- Joins an AGV's drive wheel to its steering bearing. 400 a year.
- Datum: steering axis; underside z = 0.
- Above: spacer ring, 170 mm outside, seated at z = 14; eight M8 on 145 mm. A stop block passes at z = 17, the fixed ring lies at z = 23.
- Below: bracket, 136 mm across its feet, M10 socket screws at (±44, 86) and (±44, 112), 8 mm dowels at (±59, 112). It presses up at y = 50; the outer screws pull down 18.6 kN together at worst.
- Gearhead at (−124.5, 108.3): pilot 68, four M6 on 80. Encoder idler at (124.5, 108.3): pilot 52, four M5 on 62. Their 72 mm pinions turn above z = 22.
- 10 mm stop pins at (±59.5, 94.9); M8 × 1 switches at (±76.6, 80.4); M5 cable clips at (±50, 155).
- Cables rise through a 120 mm opening, over a 2 mm sheet, 131 across with two ears, held under the spacer.
- Turning room: 250 mm radius.

The outer bracket screws pull the plate down about 39 mm outside the spacer's edge, where it is clamped: 18.6 kN × 39 mm = 725 N m. I count only the 136 mm across the bracket's feet, less one M8 hole, and the 14 mm left under the spacer. That gives about 175 MPa, half the yield of S355. At 16 mm the plate also passes 1 mm under the stop block.

A flat outline is quickest by laser. The ring's seat, both corner bores and the dowel holes are then milled in one set-up, because they set the gear centres and place the bracket.

The M10 heads are sunk 5 mm, so they stay 2 mm under the fixed ring. Wells 6 mm deep at the corners take the smaller heads below the pinions. One dowel has a round hole and the other a slot pointing at it, so an error in their distance does no harm. The bore has a 3 mm chamfer below, where cables bend in. Corners of 42 mm radius keep the sweep to 222.5 mm.

The part in CadQuery (millimetres):

```python
"""Plate."""

import math
import cadquery as cq

PITCH = {3: 0.5, 4: 0.7, 5: 0.8, 6: 1, 8: 1.25, 10: 1.5}  # ISO 261 coarse threads
CLEARANCE = {3: 3.4, 4: 4.5, 5: 5.5, 6: 6.6, 8: 9, 10: 11}  # ISO 273 medium holes
EDGE = 0.5
MOUTH = 0.3
PIN_GRIP = 0.02  # the hole that keeps a dowel is reamed this much small
SLOT_PLAY, SLOT_RUN = 0.06, 1  # a dowel's slot is this much wider than the dowel, and this much longer than wide
DRILL_POINT = 140


def polar(radius, angle, centre=(0, 0)):
    return (centre[0] + radius * math.cos(math.radians(angle)), centre[1] + radius * math.sin(math.radians(angle)))


def circle_of(diameter, count, first, centre=(0, 0)):
    return [polar(diameter / 2, first + k * 360 / count, centre) for k in range(count)]


def both_sides(*points):
    return [(side * x, y) for x, y in points for side in (-1, 1)]


def turned(*profile):
    """A plain turned piece; the corners of its profile are (diameter, z)."""
    return cq.Workplane("XZ").polyline([(d / 2, z) for d, z in profile]).close().revolve(360, (0, 0, 0), (0, 1, 0))


P_CLIP_SCREW = 13
PLATE_T = 16
MODULE, RING_TEETH, PINION_TEETH = 3, 88, 22
BORE = 120
INNER_PCD = 145
SPACER_D = 170
SPACER_SEAT = 2
STOP_ANGLE, SWITCH_ANGLE = 135, 126
BLOCK_R = 112
BLOCK_L = 40
STOP_PIN = 10
SWITCH_R = 111
SWITCH_D = 8
STOP_PINS = both_sides(polar(BLOCK_R, STOP_ANGLE - 90 + math.degrees(math.asin((BLOCK_L + STOP_PIN) / 2 / BLOCK_R))))
SWITCHES = both_sides(polar(SWITCH_R, SWITCH_ANGLE - 90 + math.degrees(math.asin(BLOCK_L / 2 / SWITCH_R))))
PINION_R, PINION_ANGLE = MODULE * (RING_TEETH + PINION_TEETH) / 2, 41
PINIONS = both_sides(polar(PINION_R, PINION_ANGLE))  # drive, encoder
GEARHEAD_PILOT, GEARHEAD_PCD = 68, 80  # face of a size 90 gearhead
CORNER_PILOT = 52
CORNER_PCD = 62
CORNER_WELL, CORNER_WELL_H = 72, 6
FOOT_SCREWS, FOOT_DOWELS = both_sides((44, 86), (44, 112)), both_sides((59, 112))  # x, y under the plate
DOWEL = 8
PLATE_R, PLATE_W, PLATE_BACK, PLATE_CORNER = 152, 350, 164, 42
PLATE_CORNERS = both_sides((PLATE_W / 2 - PLATE_CORNER, PLATE_BACK - PLATE_CORNER))
PLATE_SINK, CLIP_X, CLIP_Y = 5, 50, 142
CLIP_THREAD, CLIP_DEPTH = 5, 10
BORE_EDGE = 3  # chamfer where the leads come in
FLOOR_D = 131
FLOOR_SEAT_D = 132
FLOOR_SEAT = 1.7
FLOOR_EARS = circle_of(FLOOR_D, 2, 22.5)
FLOOR_NOTCH = 10


def plate_outline():
    """The round end, a corner under each pinion, and the tangents between them."""
    left, right = PLATE_CORNERS
    x, y = right
    lean = math.degrees(math.atan2(y, x) - math.acos((PLATE_R - PLATE_CORNER) / math.hypot(x, y)))
    return (
        cq.Workplane("XY")
        .moveTo(*polar(PLATE_R, 180 - lean))
        .threePointArc((0, -PLATE_R), polar(PLATE_R, lean))
        .lineTo(*polar(PLATE_CORNER, lean, right))
        .threePointArc(polar(PLATE_CORNER, (90 + lean) / 2, right), (x, PLATE_BACK))
        .lineTo(-x, PLATE_BACK)
        .threePointArc(polar(PLATE_CORNER, 180 - (90 + lean) / 2, left), polar(PLATE_CORNER, 180 - lean, left))
        .close()
    )


seat, well = PLATE_T - SPACER_SEAT, PLATE_T - CORNER_WELL_H
plate = plate_outline().extrude(PLATE_T).faces("|Z").edges().chamfer(EDGE)

# stepped bore
plate = plate.cut(
    turned(
        (0, 0),
        (BORE + 2 * BORE_EDGE, 0),
        (BORE, BORE_EDGE),
        (BORE, seat - FLOOR_SEAT),
        (FLOOR_SEAT_D, seat - FLOOR_SEAT),
        (FLOOR_SEAT_D, seat),
        (SPACER_D, seat),
        (SPACER_D, PLATE_T - EDGE),
        (SPACER_D + 2 * EDGE, PLATE_T),
        (0, PLATE_T),
    )
)

# notches for the floor's ears, and the ring's threads
plate = (
    plate.copyWorkplane(cq.Workplane("XY", origin=(0, 0, seat)))
    .pushPoints(FLOOR_EARS)
    .circle(FLOOR_NOTCH / 2)
    .cutBlind(-FLOOR_SEAT)
    .pushPoints(circle_of(INNER_PCD, 8, 0))
    .cskHole(8, 8 + 2 * MOUTH, 90)
)

# pilots and wells under the pinions
for centre, pilot in zip(PINIONS, (GEARHEAD_PILOT, CORNER_PILOT)):
    pocket = turned(
        (0, 0),
        (pilot + 2 * EDGE, 0),
        (pilot, EDGE),
        (pilot, well),
        (CORNER_WELL, well),
        (CORNER_WELL, PLATE_T),
        (0, PLATE_T),
    )
    plate = plate.cut(pocket.translate((*centre, 0)))

# screw, pin and switch holes from the top
stop_hole = STOP_PIN - PIN_GRIP
plate = (
    plate.copyWorkplane(cq.Workplane("XY", origin=(0, 0, PLATE_T)))
    .pushPoints(circle_of(GEARHEAD_PCD, 4, 0, PINIONS[0]))
    .cboreHole(CLEARANCE[6], 11, CORNER_WELL_H)
    .pushPoints(circle_of(CORNER_PCD, 4, 0, PINIONS[1]))
    .hole(CLEARANCE[5])
    .pushPoints(FOOT_SCREWS)
    .cboreHole(CLEARANCE[10], 18, PLATE_SINK)
    .pushPoints(FOOT_DOWELS[:1])
    .cskHole(DOWEL, DOWEL + 2 * MOUTH, 90)
    .pushPoints(STOP_PINS)
    .cskHole(stop_hole, stop_hole + 2 * MOUTH, 90)
    .pushPoints(SWITCHES)
    .cskHole(SWITCH_D, SWITCH_D + 2 * MOUTH, 90)
)

# slot for the second dowel
width = DOWEL + SLOT_PLAY
plate = (
    plate.pushPoints(FOOT_DOWELS[1:])
    .slot2D(width + SLOT_RUN, width)
    .cutBlind(-PLATE_T)
    .pushPoints(FOOT_DOWELS[1:])
    .slot2D(width + SLOT_RUN + 2 * MOUTH, width + 2 * MOUTH)
    .cutBlind(-MOUTH, taper=45)
)

# blind threads for the clips, from below
drill = CLIP_THREAD - PITCH[CLIP_THREAD]
deep = CLIP_DEPTH + 2 * PITCH[CLIP_THREAD]
clip_thread = turned(
    (0, 0),
    (CLIP_THREAD + 2 * MOUTH, 0),
    (CLIP_THREAD, MOUTH),
    (CLIP_THREAD, CLIP_DEPTH),
    (drill, CLIP_DEPTH),
    (drill, deep),
    (0, deep + drill / 2 / math.tan(math.radians(DRILL_POINT / 2))),
)
for x, y in both_sides((CLIP_X, CLIP_Y + P_CLIP_SCREW)):
    plate = plate.cut(clip_thread.translate((x, y, 0)))

result = plate
```
